Job: hold a glass display and its clear window between a circuit board and the roof of a toy robot, and place both under the roof's opening. One per robot, 20,000 a year.

Datum: centre of the glass; z = 0 on the board's top face.

- Glass 39 x 66 x 2.8 mm, window 39 x 66 x 1.0 mm on top of it.
- The roof's underside is at z = 7.2. The window must press against it, whatever the mouldings' scatter.
- A foam pad, 34 x 46 x 3 mm, is available to go behind the glass.
- The recess in the roof leaves 1.6 mm round the glass.
- The board is 1.6 mm thick, with 2.5 mm holes at (0, -22.2) and (13, 8.8). Toward +y it ends at y = 21.8, short of the glass's edge.
- A flat cable leaves the middle of the short edge at +y, folds under the glass and goes down past the board's end to its underside; allow 12 mm for its width.
- Children press on the window.

Window and roof must always touch, so the height can't be fixed by hard plastic alone. I make an open tray with a 1.4 mm floor. Glass and window take 3.8 mm below the roof, which leaves 2.0 mm for the 3 mm pad. Squeezed by a third, the foam pushes the stack up and takes in the scatter. The tray's walls end at z = 7.0, 0.2 mm short of the roof, so they never carry the load instead.

The pocket is 39.2 x 66.2 mm and centres the glass with 0.1 mm a side. Walls of about 1.3 mm fit the narrow recess.

A 12 mm gap in the end wall gives the cable room to fold round the glass's edge, and a 12 x 6 mm window in the floor, 2.2 mm beyond the board's end, lets it out. Two 2.3 mm pegs drop into the board's holes, so no screws are needed.

ABS is stiff enough and moulds in a plain two-part tool.

CAD program (CadQuery, mm):

```python
"""Display frame."""

import math
import cadquery as cq

RIB_DRAFT = 0.6
BOARD_T = 1.6
LCD_AT = (-21.0, 55.2)
LCD_GLASS = (39.0, 66.0, 2.8)
LCD_HIGH = 7.2
FRAME_T = 1.4
FRAME_PEGS, PEG_HOLE = [(-21.0, 33.0), (-8.0, 64.0)], 2.5
FLEX_NOTCH = 12.0


def grow(height, draft=RIB_DRAFT):
    return 2 * height * math.tan(math.radians(draft))


def pocket(size, middle):
    """A drafted pocket from the frame's top to its floor, of the given size at its tip."""
    depth = LCD_HIGH - FRAME_T
    return (
        cq.Workplane("XY", origin=(*middle, FRAME_T))
        .rect(*size)
        .workplane(offset=depth)
        .rect(size[0] + grow(depth), size[1] + grow(depth))
        .loft()
    )


wide, long, _ = LCD_GLASS
high = LCD_HIGH - 0.2

frame = (
    cq.Workplane("XY")
    .rect(wide + 2 * FRAME_T + grow(high), long + 2 * FRAME_T + grow(high))
    .extrude(high, taper=RIB_DRAFT)
    .cut(pocket((wide + 0.2, long + 0.2), (0, 0)))
)

# the display's flat cable folds round the glass's edge in a gap of the end wall, and leaves through the floor
notch_from, notch_to = long / 2 - 1, long / 2 + 2 * FRAME_T
frame = frame.cut(pocket((FLEX_NOTCH, notch_to - notch_from), (0, (notch_from + notch_to) / 2)))
frame = frame.cut(
    cq.Workplane("XY", origin=(0, long / 2 - 6, 0)).rect(FLEX_NOTCH, 6).extrude(FRAME_T)
)

pegs = (
    cq.Workplane("XY")
    .pushPoints([(u - LCD_AT[0], v - LCD_AT[1]) for u, v in FRAME_PEGS])
    .circle((PEG_HOLE - 0.2) / 2)
    .extrude(-BOARD_T)
)

result = frame.union(pegs)
```
